In a self-retracting lifeline, a rope drum turns on a fixed shaft that hangs from an anchor eye. This part joins the shaft's front end to the eye. Heights y are from the drum's axis, depths z from the drum's mid-plane.

- Shaft end: 15.9 mm across, from a shoulder at z = 45. A clip at z = 49.2 keeps the frame on it. The drum's lid turns up to z = 44.7, at up to 58 mm radius.
- Back half of the frame: a flat flange, 40 mm wide, with its top face at y = 69. It is flat from z = -26 to its end at z = 25, and has M6 threads at z = ±16.5.
- The eye's nut turns in the joint at z = 0 with a 15 mm spigot.
- The housing's inside lies at z = 51 in front of the shaft. It domes in to about y = 63 at z = 49, 20 mm off centre.
- Load: 13.3 kN between eye and drum. Up to 8.2 kN of it comes on this shaft end.
- Outdoors, -30 to 55 °C; 20,000 a year.

The pull at the shaft end stands about 47 mm in front of the eye. A lone bracket 40 mm wide and 4 mm thick has 24.2 mm left beside the eye's hole, and would see 8.2 kN × 47 mm on 65 mm³, about 6,000 MPa. So the top flange runs 25 mm past the eye and lies on the back half's flange. Two screws through 6.6 mm holes tie the halves into one stirrup.

It is 4 mm C45 strip, pierced, notched and bent in a progressive die, then hardened to 40 HRC, zinc-plated and baked. A square corner would hit the domed housing, so two 45° bends make a slant. Their inside radius is 7.5 mm, nearly twice the thickness.

The foot is round, 40 mm across, with a 16.1 mm bore. The section left beside the bore is 96 mm², which 8.2 kN loads to 85 MPa in plain tension. Bending at the slant and at the eye's hole is far higher, and needs a pull test. The eye's nut turns in a 15.8 mm hole.

CAD program (FreeCAD, mm):

```python
"""Front frame.

Heights y are from the drum's axis. Here z = 0 is the leg's inner face, 45 mm in front of the drum's mid-plane.
"""

import math
import FreeCAD as App
import Part
from FreeCAD import Vector

FRAME_T, FRAME_W, FRAME_BEND, FRONT_KNEE = 4, 40, 7.5, 60
LAP_Y, LAP, LAP_M, LAP_SCREWS = 69, 25, 6, (-16.5, 16.5)
FRONT_Z = 45
END_D = 16  # nominal size of the shaft's end
LAP_HOLE = 15.8


def bends(shape, *corners):
    """The edges across the frame at the corners (y, z)."""
    points = [Vector(0, y, z) for y, z in corners]
    return [
        edge
        for edge in shape.Edges
        if any(edge.CenterOfMass.distanceToPoint(p) < 0.01 for p in points)
    ]


def lap_cylinder(radius, z):
    return Part.makeCylinder(
        radius, 4 * FRAME_T, Vector(0, LAP_Y - 2 * FRAME_T, z), Vector(0, 1, 0)
    )


# The inner face in (y, z): the leg at z = 0, the knee, the slant and the top flange.
knee = (FRONT_KNEE, 0)
crown = (LAP_Y, FRONT_KNEE - LAP_Y)
end = (LAP_Y, -FRONT_Z - LAP)

lead = FRAME_T * math.tan(math.radians(22.5))
outer_knee = (knee[0] + lead, FRAME_T)
outer_crown = (crown[0] + FRAME_T, crown[1] + lead)
outer = [(end[0] + FRAME_T, end[1]), outer_crown, outer_knee, (0, FRAME_T)]

profile = [(0, 0), knee, crown, end] + outer + [(0, 0)]
wire = Part.makePolygon([Vector(-FRAME_W / 2, y, z) for y, z in profile])
frame = Part.Face(wire).extrude(Vector(FRAME_W, 0, 0))
frame = frame.makeFillet(FRAME_BEND, bends(frame, knee, crown))
frame = frame.makeFillet(FRAME_BEND + FRAME_T, bends(frame, outer_knee, outer_crown))
end_corners = [
    edge
    for edge in frame.Edges
    if abs(edge.CenterOfMass.z - end[1]) < 0.01 and abs(edge.Length - FRAME_T) < 0.01
]
frame = frame.makeFillet(6, end_corners)

foot = Part.makeCylinder(FRAME_W / 2, FRAME_T)
frame = frame.fuse(foot).removeSplitter()

lap_hole = lap_cylinder(LAP_HOLE / 2, -FRONT_Z)
lap_screws = [lap_cylinder((LAP_M + 0.6) / 2, -FRONT_Z + z) for z in LAP_SCREWS]
shaft_end = Part.makeCylinder(END_D / 2 + 0.05, FRAME_T)

result = frame.cut([lap_hole, *lap_screws, shaft_end])
Part.show(result)
```
